Loaded pallets ride on two roller chains. Under each chain lies a steel track, and this piece lines it so that the chain runs quietly and straight.

- Track: 60 mm wide and 2,270 mm long, with M5 threads on its centreline in pairs 300 mm apart, one pair every 454 mm.
- Chain: 16B-1, rollers 15.88 mm in diameter, plates 21 mm high and 31 mm across the outside. The pins are 8.28 mm thick and up to 36.1 mm long, and at the joint they stand out 5.4 mm more on one side.
- The rollers carry the load. The plates must not rub underneath, and must stand above the lining, because the pallet rests on them.
- Load: about 0.9 kN on each chain, over 1,200 mm.
- No oil bath; abrasive dust; 0 to 40 °C.
- 200 pieces a year.

Acetal slides on steel with little grease and can be bought as chain guide profile, so each piece is only sawn, drilled and countersunk.

The rollers run on a ridge 16 mm wide and 3.5 mm high. The plates reach 2.6 mm below the rollers, which leaves 0.9 mm under them. The ridge keeps the chain straight, as it fits between the inner plates with 0.5 mm on each side. The side walls stand 50 mm apart and are 5 mm thick, to leave room for the pins, which pass 16 to 25 mm above the track. Walls 34 mm apart would give the plates 1.5 mm on each side, but the pins would run into each wall by about 1 mm, and at the joint into one wall by 6.5 mm. At 50 mm the joint clears its wall by 1 mm, even when the chain lies over to that side. The walls are 25 mm high and the plates rise to about 31 mm, so the pallet touches only chain.

Acetal grows about 0.11 mm per metre and degree. One full-length strip would grow 10 mm over the 40 degrees. Five pieces of 452 mm grow at most 2 mm each, and each has a 2 mm gap.

Two M5 countersunk screws, 300 mm apart, sit in the ridge with their heads flush, so the rollers pass over them.

CAD program (build123d, mm):

```python
"""Chain guide."""

from build123d import *

def grid(xs, ys):
    return [(x, y) for x in xs for y in ys]


def both(half, middle=0):
    return (middle - half, middle + half)


CLEAR = {3: 3.4, 4: 4.5, 5: 5.5, 6: 6.6, 8: 9, 10: 11, 12: 13.5, 16: 18}
COUNTERBORE = {4: 8, 5: 10, 6: 11, 8: 15}
FLAT_HEAD = 11.2
RIDGE = (16, 3.5)
STRIP_GAP = 2
STRIP_HOLES = both(150)
CROSS_TRACK = (60, 100)
CROSS_TRACK_L = 2270
CHAIN_GUIDES, CHAIN_GUIDE_T, CHAIN_GUIDE_H, CHAIN_GUIDE_GAP = 5, 9, 25, 50  # the gap lets the chain's pins pass, and the longer one at its joint
UNDER = (Align.CENTER, Align.CENTER, Align.MAX)


def top(z):
    return Pos(0, 0, z)


def spots(face, points):
    return [face * Pos(x, y) for x, y in points]


def bore(face, points, d, depth):
    with Locations(*spots(face, points)):
        Cylinder(d / 2, depth, align=UNDER, mode=Mode.SUBTRACT)


def clear(face, points, size, depth, sink=0):
    bore(face, points, CLEAR[size], depth)
    if sink:
        bore(face, points, COUNTERBORE[size], sink)


def countersunk(face, points, head, depth):
    """A clearance hole for a flat-headed screw of size 5."""
    clear(face, points, 5, depth)
    with Locations(*spots(face, points)):
        Cone(0, head / 2, head / 2, align=UNDER, mode=Mode.SUBTRACT)


def profile_bar(points, length):
    """A bar along x; its section's points are (y, z)."""
    with BuildSketch(Plane.YZ) as section:
        Polygon(*points, align=None)
    extrude(section.sketch, amount=length / 2, both=True)


side, gap, ridge = CROSS_TRACK[0] / 2, CHAIN_GUIDE_GAP / 2, RIDGE[0] / 2
half = [(side, 0), (side, CHAIN_GUIDE_H), (gap, CHAIN_GUIDE_H), (gap, CHAIN_GUIDE_T), (ridge, CHAIN_GUIDE_T), (ridge, CHAIN_GUIDE_T + RIDGE[1])]
with BuildPart() as strip:
    profile_bar(half + [(-y, z) for y, z in reversed(half)], CROSS_TRACK_L / CHAIN_GUIDES - STRIP_GAP)
    countersunk(top(CHAIN_GUIDE_T + RIDGE[1]), grid(STRIP_HOLES, [0]), FLAT_HEAD, CHAIN_GUIDE_H)

result = strip.part
```
